Turning this part drives an actuator's nut through 200 mm. Datum: front face of the front thrust bearing; plus is toward the nut.

- Nut: Tr12x3 thread, relieved over its first 6 mm. Its rear face comes back to +3.1. Its front end must be stopped at +235.1 by a 15 x 2 washer on an M5 screw.
- Two 8 mm bore thrust bearings with a web between them, from 0 to -14.4, then a 2 mm spacer and an M8x1 lock nut 4 mm thick. A bush in the web has an 8 mm bore.
- Gear: 6 mm bore, seated at -20.8, driven by a 2 mm spring pin at -27.2.
- Tail bush: 6 mm bore, from -29.4 to -35.4.
- 2,500 N push or pull at rest, 0.72 N m while running, 1.4 N m at stall.
- Greased. 50,000 a year.

Most of this part is thread, so I roll it: a headed wire blank in C45 loses no chips there, and only the ends are turned. The blank is 10.35 mm, close to the thread's pitch diameter.

A 13 x 2 mm collar, upset in the same heading, passes push to the front bearing. After it come 3 mm of plain blank, where the thread runs out inside the nut's relief. In push, the 8.5 mm root over 213 mm buckles at 11.7 kN.

Behind the collar a 7.98 mm journal carries both bearings and ends in the M8x1 thread, so the lock nut can take out their play. Pull goes through the 6.6 mm neck beside that thread: 2,500 / 34 mm² = 73 MPa.

The tail is 5.97 mm, with a shoulder for the gear and a 2 mm cross hole. The front end is tapped M5, 11 mm deep, for the stop washer. Overall length is 270 mm.

The part in build123d (millimetres):

```python
"""Lead screw."""

import math
from build123d import *

STROKE = 200
OVERRUN = 4  # from each limit switch to its hard stop; unloaded, the rod coasts up to 2.4
LEAD_IN = 0.3
POINT = 0.3  # height of a drill's point over its diameter
SPIGOT_AT = 44.5
WEB_AT, WEB_T = 32, 3.5  # the web between the thrust bearings
WEB_PAD_H = 0.9
NUT_AT = SPIGOT_AT + OVERRUN
NUT_FLANGE_L, NUT_STUB_L = 12, 12
ROD_AT = NUT_AT + NUT_FLANGE_L
SCREW_D, SCREW_LEAD = 12, 3
SCREW_PITCH_D, SCREW_ROOT_D = 10.5, 8.5
FLANK_ANGLE, FLANK_PLAY = 15, 0.15
BEARING_BORE = 8
BEARING_H = 5
REAR_BEARING_AT, FRONT_BEARING_AT = WEB_AT - BEARING_H, WEB_AT + WEB_T + WEB_PAD_H
SHOULDER_AT = FRONT_BEARING_AT + BEARING_H
JOURNAL_PLAY = 0.02
LOCK_NECK_D, LOCK_NECK_L = 6.6, 1.5
COLLAR_D, COLLAR_L = 13, 2
BLANK_D, RUN_OUT_L = 10.35, SCREW_LEAD  # the blank that fills the rolled thread is left plain between collar and thread
TAIL_AT, TAIL_D, TAIL_PLAY = 6.5, 6, 0.03
SCREW_TIP_AT = ROD_AT + NUT_STUB_L + STROKE + OVERRUN
STOP_SCREW_D = 5
STOP_TAP_DEPTH, STOP_DRILL_DEPTH = 11, 13
OUTPUT_SEAT_AT, OUTPUT_W, OUTPUT_PLAY = 20.6, 5.2, 0.2
SPRING_PIN_D = 2
CROSS_PIN_AT = OUTPUT_SEAT_AT - OUTPUT_W - OUTPUT_PLAY - SPRING_PIN_D / 2


def tan(degrees):
    return math.tan(math.radians(degrees))


def turned(*points):
    """A half section of (radius, z) points, to revolve about z."""
    with BuildSketch(Plane.XZ) as section:
        with BuildLine():
            Polyline(*points, close=True)
        make_face()
    return section.sketch


def bore_section(diameter, start, end, lead_in=LEAD_IN, point=0):
    """The half section of a hole from its mouth at start to its floor at end."""
    way, radius = math.copysign(1, end - start), diameter / 2
    return turned((0, start), (radius + lead_in, start), (radius, start + way * lead_in), (radius, end), (0, end + way * point))


def thread_turn(inner_d, outer_d, width):
    """One right-hand turn of a Tr12x3 groove; width is taken at the pitch diameter, and is negative if the groove narrows outward."""
    inner, outer = ((width + (d - SCREW_PITCH_D) * tan(FLANK_ANGLE)) / 2 for d in (inner_d, outer_d))
    with BuildPart() as groove:
        sweep(turned((inner_d / 2, -inner), (outer_d / 2, -outer), (outer_d / 2, outer), (inner_d / 2, inner)), Edge.make_helix(SCREW_LEAD, SCREW_LEAD, SCREW_D / 2), is_frenet=True)
    return groove.part


FIRST_GROOVE = NUT_AT + SCREW_LEAD / 2 - SHOULDER_AT
SCREW_THREAD_END = SCREW_TIP_AT - SHOULDER_AT

tail, seat, tip = TAIL_AT - SHOULDER_AT, OUTPUT_SEAT_AT - SHOULDER_AT, SCREW_THREAD_END
r_tail, r_journal, r_neck, r_collar, r_blank, r_thread = (d / 2 for d in (TAIL_D - TAIL_PLAY, BEARING_BORE - JOURNAL_PLAY, LOCK_NECK_D, COLLAR_D, BLANK_D, SCREW_D))
journal, run_out = REAR_BEARING_AT - SHOULDER_AT, COLLAR_L + RUN_OUT_L
with BuildPart() as screw:
    revolve(turned(
        (0, tail), (r_tail - 0.5, tail), (r_tail, tail + 0.5), (r_tail, seat), (r_journal - 0.4, seat), (r_journal, seat + 0.4),
        (r_journal, journal - LOCK_NECK_L), (r_neck, journal - LOCK_NECK_L), (r_neck, journal), (r_journal, journal), (r_journal, 0),
        (r_collar, 0), (r_collar, COLLAR_L), (r_blank, COLLAR_L), (r_blank, run_out), (r_thread, run_out),
        (r_thread, tip - 1), (r_thread - 1, tip), (0, tip)).rotate(Axis.Z, 90), Axis.Z)
    turns = math.ceil((tip - FIRST_GROOVE) / SCREW_LEAD) + 1
    with Locations([(0, 0, FIRST_GROOVE + k * SCREW_LEAD) for k in range(-1, turns)]):  # at the nut's rear stop, the groove runs out inside the nut's relief
        add(thread_turn(SCREW_ROOT_D, SCREW_D + 0.4, SCREW_LEAD / 2 + FLANK_PLAY / 2), mode=Mode.SUBTRACT)
    revolve(bore_section(STOP_SCREW_D, tip, tip - STOP_TAP_DEPTH, 0.4), Axis.Z, mode=Mode.SUBTRACT)
    revolve(bore_section(4.2, tip, tip - STOP_DRILL_DEPTH, 0.4, 4.2 * POINT), Axis.Z, mode=Mode.SUBTRACT)
    with Locations((0, 0, CROSS_PIN_AT - SHOULDER_AT)):
        Cylinder(SPRING_PIN_D / 2, SCREW_D, rotation=(90, 0, 0), mode=Mode.SUBTRACT)

result = screw.part
```
